A peristaltic pump's rotor carries three rollers between a pair of equal plates; design the plate. Everything is measured from the rotor axis.

1. The shaft's seat is knurled, 12.03 mm across, and is pressed in.
2. Three roller pins, with ends of 4.03 mm, are pressed in at a radius of 15 mm, 120 degrees apart.
3. The rollers are 16 mm across and must run parallel to the shaft, because the tube is squeezed to within tenths of a millimetre.
4. One roller at a time may take 120 N from the tube, shared by both plates. Peak torque is 1.3 N m.
5. The plate turns in a recess 42 mm across and 3.5 mm deep, and must not rub on the tube that passes over the rollers.

The pump needs two, so 4,000 a year, and leaking liquid may reach them.

Parallel rollers need the same hole pattern in both plates; the rest is a disc. Laser cutting gives the outline in 3 mm stainless 304, but not holes for press fits. I have the centre cut small, then drill and ream it and the three pin holes in one jig, so every plate has the same pattern.

The centre is 12 mm and the pin holes 4 mm, which leaves 0.03 mm of interference at each fit. A countersink, 0.3 mm wide, leads the knurled shaft in at one face.

The disc is 41 mm across. Its rim stays 2.5 mm below the rollers' crowns at 23 mm, so it does not reach the flattened tube, and 3.5 mm of metal remains outside each pin hole. Half of the roller's load on one hole is 60 N over 4 × 3 mm, only 5 MPa; the thickness serves to hold the pins upright.

CAD program (build123d, mm):

```python
"""Rotor plate."""

from math import cos, radians, sin, tan
from build123d import *

DRAFT = 0.5
ROLLER_R = 15
PLATE_D = 41
PLATE_T = 3
PIN_D = 4
LEAD_IN = 0.3
SHAFT_SEAT = 12
UP = (Align.CENTER, Align.CENTER, Align.MIN)
CUT = Mode.SUBTRACT


def pins(spots, d, root, tip, mode=Mode.ADD, draft=DRAFT):
    """Round bosses or holes along z, d across at the root and narrower by the draft toward the tip."""
    high = abs(tip - root)
    with Locations(*[Location((x, y, root), (0 if tip > root else 180, 0, 0)) for x, y in spots]):
        if draft:
            Cone(d / 2, d / 2 - high * tan(radians(draft)), high, align=UP, mode=mode)
        else:
            Cylinder(d / 2, high, align=UP, mode=mode)


def holes(spots, d, start, end):
    pins(spots, d, start, end, CUT, 0)


ROLLERS = [(ROLLER_R * cos(radians(a)), ROLLER_R * sin(radians(a))) for a in (90, 210, 330)]

with BuildPart() as plate:
    Cylinder(PLATE_D / 2, PLATE_T, align=UP)
    with Locations((0, 0, PLATE_T)):
        CounterSinkHole(SHAFT_SEAT / 2, SHAFT_SEAT / 2 + LEAD_IN, counter_sink_angle=90)
    holes(ROLLERS, PIN_D, 0, PLATE_T)

result = plate.part
```
